A welded steel frame, 8,220 kg with the joint blocks bolted under it, is lifted by crane on three slings. Design the attachment point for one sling.

The three points lie 2,025 mm from the frame's centre at equal angles, on a flat 12 mm plate backed by a 360 mm wide box section. The slings meet above the centre. They must rise at 63° or more above level to clear the frame's top ring, whose edge they pass 1,446 mm from the centre and 1,248 mm above the plate. Size the eye for 60°, where each pulls 27 kN upward and 15.5 kN inward. The shackle has a 32 mm pin and 47 mm between its jaws, and needs to swing clear of the plate.

It stays on the frame for good, is handled by riggers, and gets the frame's paint. Make 120 a year.

The sling always pulls in one vertical plane, through the frame's centre, so a flat plate standing in that plane takes the sideways pull on its wide side. It is 40 mm S355, welded on, and fits the 47 mm jaw.

The neck is 76 mm wide. At its root, 125 mm below the hole, 15.5 kN bends it with 1.94 kN m, or 50 MPa. The upward 27 kN adds 9 MPa, so about 60 MPa in all. Set square to the sling, the same plate would see about 105 at its root.

The foot widens to 240 mm to spread the weld over the box section, with 20 mm radii where the neck begins. The one 35 mm hole is 220 mm up, with 22.5 mm of plate above its edge. A bow shackle of this size is about 108 mm long inside, so its bow swings over the top. A hole only 130 mm up would have 112.5 mm of plate above its edge, and there the bow would jam against the neck under a steep sling.

It is flame cut, drilled, and tumbled so that no sharp edge meets hand or sling.

The model, in build123d:

```python
"""Lifting eye, drawn lying flat: x runs up from the welded foot, y across the neck in the sling's plane, z through the thickness."""

from math import cos, radians, sin
from typing import NamedTuple
from build123d import *

WAYS = {"+X": (1, 0, 0), "-X": (-1, 0, 0), "+Y": (0, 1, 0), "-Y": (0, -1, 0), "+Z": (0, 0, 1), "-Z": (0, 0, -1)}
COARSE = {3: 0.5, 4: 0.7, 5: 0.8, 6: 1, 8: 1.25, 10: 1.5, 12: 1.75, 16: 2, 20: 2.5, 24: 3}
CLEAR = {4: 4.5, 5: 5.5, 6: 6.6, 8: 9, 10: 11, 12: 13.5, 16: 17.5, 20: 22, 24: 25}
SUNK_HEAD = {4: 8.96, 10: 22.4, 20: 40.3}  # ISO 10642 heads
DOWN = (Align.CENTER, Align.CENTER, Align.MAX)


class Holes(NamedTuple):
    """Equal holes in one face. kind: drilled, pointed, tapped, reamed, countersunk (d is the screw's) or flat (a counterbore)."""
    spots: list
    face: str
    d: float
    depth: float
    kind: str = "drilled"
    through: bool = True
    fine: float = 0
    edge: float = 0  # chamfer at both mouths of a through hole

    @property
    def pitch(self):
        return self.fine or COARSE[self.d]

    @property
    def drill(self):
        return {"tapped": lambda: round(self.d - self.pitch + 0.01, 1), "countersunk": lambda: CLEAR[self.d]}.get(self.kind, lambda: self.d)()

    @property
    def drill_depth(self):
        return self.depth + (2 * self.pitch if self.kind == "tapped" and not self.through else 0)


def polar(r, angle):
    return r * cos(radians(angle)), r * sin(radians(angle))


def grid(xs, ys, z):
    return [(x, y, z) for x in xs for y in ys]


def mirrored(half):
    """An outline that is symmetric about x, from its half at y >= 0."""
    return half + [(p[0], -p[1], *p[2:]) for p in half[::-1]]


VENT_ANGLE = 150
WAYS["vent"] = (*polar(1, VENT_ANGLE), 0)
PARKED_TWIST = 42
WAYS |= {"left": (*polar(1, PARKED_TWIST), 0), "right": (*polar(1, -PARKED_TWIST), 0)}
EYE_T = 40
EYE_OUTLINE = mirrored([(260, 38, 10), (95, 38, 20), (12, 120), (0, 120)])  # it stands in its sling's plane: 60 MPa with the slings at 60 degrees
EYE_HOLES = [Holes(grid([220], [0], EYE_T), "+Z", 35, EYE_T)]  # near the top, so that the shackle's bow swings over it


def outline(points, plane=Plane.XY):
    """A sketch through (x, y) corners; a third number rounds that corner."""
    with BuildSketch(plane, mode=Mode.PRIVATE) as sketch:
        flat = [p[:2] for p in points]
        clockwise = sum(a[0] * b[1] - a[1] * b[0] for a, b in zip(flat, flat[1:] + flat[:1])) < 0
        Polygon(*(flat[::-1] if clockwise else flat), align=None)
        for x, y, *radius in points:
            if radius:
                fillet(sketch.vertices().sort_by_distance((x, y, 0))[0], radius[0])
    return sketch.sketch


def drill(groups):
    """Sinks groups of holes into the piece that is being built."""
    for holes in groups:
        with Locations(*[Plane(spot, z_dir=WAYS[holes.face]).location for spot in holes.spots]):
            Cylinder(holes.drill / 2, holes.drill_depth, align=DOWN, mode=Mode.SUBTRACT)
            if holes.kind == "tapped":
                Cylinder(holes.d / 2, holes.depth, align=DOWN, mode=Mode.SUBTRACT)
            if holes.kind == "pointed":
                with Locations((0, 0, -holes.depth)):
                    Cone(0, holes.d / 2, 0.3 * holes.d, align=DOWN, mode=Mode.SUBTRACT)
            if holes.kind == "countersunk":
                head = SUNK_HEAD[holes.d] / 2 + 0.2
                Cone(holes.drill / 2, head, head - holes.drill / 2, align=DOWN, mode=Mode.SUBTRACT)
            if holes.edge:
                with Locations(Pos(), Pos(0, 0, -holes.depth) * Rot(180, 0, 0)):
                    Cone(holes.d / 2, holes.d / 2 + holes.edge, holes.edge, align=DOWN, mode=Mode.SUBTRACT)


points = EYE_OUTLINE
thickness = EYE_T
holes = EYE_HOLES
edge = 0

with BuildPart() as part:
    extrude(outline(points), thickness)
    if edge:
        chamfer(part.edges().filter_by(Plane.XY), edge)
    drill(holes)

result = part.part
```
